Each arm of our quadcopter has a strip of red LEDs on its edge. Design the cover that protects the strip and glows red; one design must fit all four arms.

Datum: the middle of the arm's edge at its top face, x along the edge, y inward, z up.

The arm is a 2.5 mm metal plate. Its edge has a notch 29 mm long and 1.4 deep, with inner corners of 1.1 mm radius. A 2.3 mm hole takes a 2 mm screw at y = 9.2, and at x = +5.5 on two arms but −5.5 on the others. The strip's lead drops through a 3.3 mm hole at (0, 5.2), which must stay open below.

The strip lies on the arm: 24 mm long, from y = 2.2 to 6.8, 0.8 thick, with about 1 mm over it for the LEDs. Above the arm there's ample air. Below it, from about y = 8 inward, lies a speed controller: its shrink sleeve comes within 2.35 mm of the arm, and under the screw its bare, live board is 4 mm from the arm. The screw is 6 mm long and goes in from above.

Crashes are common, so it mustn't fly off. Make 48,000 a year.

The cover is a jaw that slides over the arm's edge, moulded in red polycarbonate for light and toughness.

Its upper half is a faceted roof, 33 mm long and 2.9 mm high. A pocket 24.8 mm long takes the strip, with 1.05 mm of roof over the LEDs. The lower lip is about 2.2 mm thick and can't be thicker, as its fingers clear the speed controller's sleeve by only 0.2 mm. Between them the jaw is 2.7 mm high at its back, 0.2 more than the plate, and opens slightly toward its mouth so that it leaves the core.

The neck that joins both halves is 27.2 mm long and sits in the arm's notch, with 0.9 mm of room at each end for the notch's round corners. The screw has only 0.15 mm of play in the arm's hole, so it's the screw that keeps the cover from sliding along the edge; the neck stops it if the screw gives.

Two fingers of the lip reach in under the arm, each with a 1.6 mm hole for a thread-forming screw. The 6 mm screw ends 0.5 mm above the live board, so a longer one mustn't be used. Any arm uses only one of them; having both lets one mould serve left and right. The gap of 6 mm between the fingers leaves the lead's hole open.

The model, in FreeCAD:

```python
"""Indicator lens. Slides over the arm's edge, with the lamp strip in its roof. The arm's top face, the brief's z = 0, is at z = 40 here."""

import FreeCAD as App
import Part
from FreeCAD import Vector
from math import atan2, radians, tan

SIDES = (1, -1)
PILOT = 1.6
ARM_Z = 37.5
ARM_T = 2.5
ARM_TOP = ARM_Z + ARM_T
INDICATOR_L, INDICATOR_W, INDICATOR_H, INDICATOR_LIP, INDICATOR_WAIST = 33, 7, 2.9, 2.2, 3.5
NOTCH_L = 29
NOTCH_W = 1.4
INDICATOR_SCREW = (5.5, 9.2)
STRIP_L = 24
STRIP_Y = (2.2, 6.8)


def outline(points):
    """A closed wire from its corners."""
    return Part.makePolygon([*points, points[0]])


def both(half):
    """An outline symmetric about x = 0 from its half."""
    return [*half, *((-c[0], *c[1:]) for c in reversed(half) if c[0])]


def block(corners, half):
    """A profile in y, z, extruded from -half to half along x."""
    return Part.Face(outline([Vector(-half, v, w) for v, w in corners])).extrude(Vector(2 * half, 0, 0))


def convex_polyhedron(points):
    """The solid convex hull of the points."""
    faces = {}
    count = len(points)
    for i in range(count):
        for j in range(i + 1, count):
            for k in range(j + 1, count):
                a, b, c = points[i], points[j], points[k]
                normal = (b - a).cross(c - a)
                if normal.Length < 1e-6:
                    continue
                normal.normalize()
                heights = [(p - a).dot(normal) for p in points]
                if max(heights) > 1e-6 and min(heights) < -1e-6:
                    continue
                on = tuple(n for n, h in enumerate(heights) if abs(h) < 1e-6)
                if on in faces:
                    continue
                # all corners in this plane, in order around their centre
                centre = Vector(0, 0, 0)
                for n in on:
                    centre = centre + points[n] * (1 / len(on))
                u = (b - a).normalize()
                v = normal.cross(u)
                ring = sorted((points[n] for n in on), key=lambda p: atan2((p - centre).dot(v), (p - centre).dot(u)))
                faces[on] = Part.Face(outline(ring))
    return Part.makeSolid(Part.makeShell(list(faces.values())))


def indicator_jaw():
    """The room for the arm, with play above it for the plate's thickness; it opens by its draft."""
    back, end, roof, half = NOTCH_W - 0.1, INDICATOR_SCREW[1] + 3, ARM_TOP + 0.2, INDICATOR_L / 2 + 0.3
    flare = (end - back) * tan(radians(0.55))
    return block([(back, ARM_Z), (end, ARM_Z - flare), (end, roof + flare), (back, roof)], half)


def strip_room(top):
    """The pocket for the lamp strip, of true size at the lens's edge; it narrows inward by its draft."""
    start, end = INDICATOR_W, STRIP_Y[0] - 0.2
    wires = []
    for depth, by in ((start, 0), (end, (start - end) * tan(radians(0.6)))):
        x1 = STRIP_L / 2 + 0.4 - by
        z0, z1 = ARM_TOP - 0.5 + by, top - 1.05 - by
        wires.append(outline([Vector(-x1, depth, z0), Vector(x1, depth, z0), Vector(x1, depth, z1), Vector(-x1, depth, z1)]))
    return Part.makeLoft(wires, True, True)


half, neck, waist, top, low = INDICATOR_L / 2, NOTCH_L / 2 - 0.9, INDICATOR_WAIST, ARM_TOP + INDICATOR_H, ARM_Z - INDICATOR_LIP
x, y = INDICATOR_SCREW
roof = [(half - 2.2, 0, ARM_TOP), (half, waist, ARM_TOP), (half - 0.6, INDICATOR_W, ARM_TOP), (half - 2.3, 0.05, ARM_TOP + 1.2), (half - 0.1, waist, ARM_TOP + 1),
        (half - 0.7, INDICATOR_W, ARM_TOP + 1), (half - 3.2, 2.4, top - 0.05), (half - 3, waist, top), (half - 2.9, INDICATOR_W, top - 0.1)]
lens = convex_polyhedron([Vector(side * u, w, z) for side in SIDES for u, w, z in roof])

corners = both([(neck - 0.1, 0), (neck, waist), (x + 2.5, waist), (x + 2.3, y + 2.3), (x - 2.3, y + 2.3), (x - 2.5, waist)])
lip = Part.Face(outline([Vector(u, v, low) for u, v in corners])).extrude(Vector(0, 0, ARM_TOP - low))
# the upright edges at the outer ends of the screw tabs
tips = [e for e in lip.Edges if e.BoundBox.ZLength > 1 and e.CenterOfMass.y > y + 2]
lip = lip.makeFillet(2, tips)

lens = lens.fuse(lip).removeSplitter()
lens = lens.cut(indicator_jaw())
lens = lens.cut(block([(-1, low + 0.05), (waist, low), (y + 3, low + 0.1), (y + 3, low - 1), (-1, low - 1)], half))
lens = lens.cut(strip_room(top))
for side in SIDES:
    lens = lens.cut(Part.makeCylinder(PILOT / 2, ARM_Z - low, Vector(side * x, y, low)))

result = lens.removeSplitter()
Part.show(result)
```
